Please design the fixed cap that surrounds a thumb stick and closes the top of its housing. Measure from the stick's pivot, z up. The housing has a round recess, 39.9 mm across, from z = 10 to 11.5 mm. Below it is an opening of 33.8 mm, with a 2.2 mm wide notch at the far side that shows which way round the cap goes. Inside, a dome of 15.9 mm radius turns about the pivot with the stick and covers 81 degrees from the stick's axis. The stick's round shank is 5 mm thick where it leaves the dome, and widens to 5.4 mm at 19.3 mm from the pivot. It tilts 25 degrees on each axis, also both at once. No gap may open beside the dome at any angle. The cap stays in for life and takes knocks from thumbs. The housing is ABS. We make 200,000 a year.

Two independent axes sweep a square, so the window is square: 20.5 mm at the face. Where the shank passes the edge it reaches about 10.1 mm to the side with both axes tilted, and half the window is 10.25 mm.

Square corners would look past the dome's rim when the stick is in a corner. Below the face the window therefore narrows in a funnel, drawn down to 19.4 mm with corners of 6.4 mm radius at z = 10.8 mm. The hollow underside cuts it off before that: the corners end at z = 11.6 mm, 11.6 mm out from the axis, with a radius of about 5.6 mm. That brings the corners to 45 degrees from the upright axis. With the stick leaning 35 degrees, the dome needs 80 of its 81 degrees.

The cap's underside is hollowed to 16.4 mm radius, 0.5 mm off the dome. Its plate is 39.6 mm across and fills the recess. A skirt of 33.6 mm centres it, and a 2 mm key fits the notch, so the window can't be cemented in turned. It is moulded in ABS, which cements well to the ABS housing.

CAD program (build123d, mm):

```python
"""Pod cap."""

import functools
import math
from build123d import *

DOWN = (Align.CENTER, Align.CENTER, Align.MAX)
DRAFT = 1
POD_TOP = 42.5
CAP_R = 19.8
CAP_T, CAP_SKIRT_R, CAP_SKIRT_H, CAP_KEY = 1.5, 16.8, 1.6, 2
WINDOW, WINDOW_R = 20.5, 3.5
THROAT, THROAT_R, THROAT_LOW, THROAT_TOP = 19.4, 6.4, 10.8, 13.8  # under its rim the window's corners close in on the dome; heights above the pivot
PIVOT_Z = 31
DOME_R = 15.9
DOME_GAP = 0.5


def lean(height, angle=DRAFT):
    return height * math.tan(math.radians(angle))


def stick_window():
    """Square at the cap's face, and a funnel below it that follows the knob's shank."""
    top = DOME_R + 2
    waist = lean(top - THROAT_TOP, 1.5 * DRAFT)
    with BuildPart() as window:
        for z, side, corner in ((THROAT_LOW, THROAT, THROAT_R), (THROAT_TOP, WINDOW, WINDOW_R), (top, WINDOW + 2 * waist, WINDOW_R + waist)):
            with BuildSketch(Plane.XY.offset(z)):
                RectangleRounded(side, side, corner)
        loft(ruled=True)
    return window.part


@functools.cache
def make_pod_cap():
    """Domed cap with the stick's square window; its origin is the stick's pivot."""
    top, inner = POD_TOP - PIVOT_Z, DOME_R + DOME_GAP
    with BuildPart() as cap:
        with Locations((0, 0, top)):
            Cylinder(CAP_R, CAP_T, align=DOWN)
            Cylinder(CAP_SKIRT_R, CAP_T + CAP_SKIRT_H, align=DOWN)
        chamfer(cap.edges().sort_by(Axis.Z)[0], 0.3)
        with Locations((0, CAP_SKIRT_R, top)):
            Box(CAP_KEY, CAP_KEY, CAP_T + CAP_SKIRT_H, align=DOWN)
        with BuildSketch(Plane.XZ):  # crown, and the bead round the rim
            with BuildLine():
                Polyline((0, inner + 0.7), (0, top), (CAP_SKIRT_R - 0.8, top))
                TangentArc((0, inner + 0.7), (CAP_SKIRT_R - 0.8, top), tangent=(1, 0))
            make_face()
            Polygon((CAP_R - 1.4, top), (CAP_R, top), (CAP_R - 0.3, top + 0.3), (CAP_R - 1.1, top + 0.3), align=None)
        revolve()
        Sphere(inner, mode=Mode.SUBTRACT)
        with Locations((0, 0, top - CAP_T)):
            Cone(CAP_SKIRT_R - 1.2, CAP_SKIRT_R - 1.4, CAP_SKIRT_H, align=DOWN, mode=Mode.SUBTRACT)
        add(stick_window(), mode=Mode.SUBTRACT)
    return cap.part


result = make_pod_cap()
```
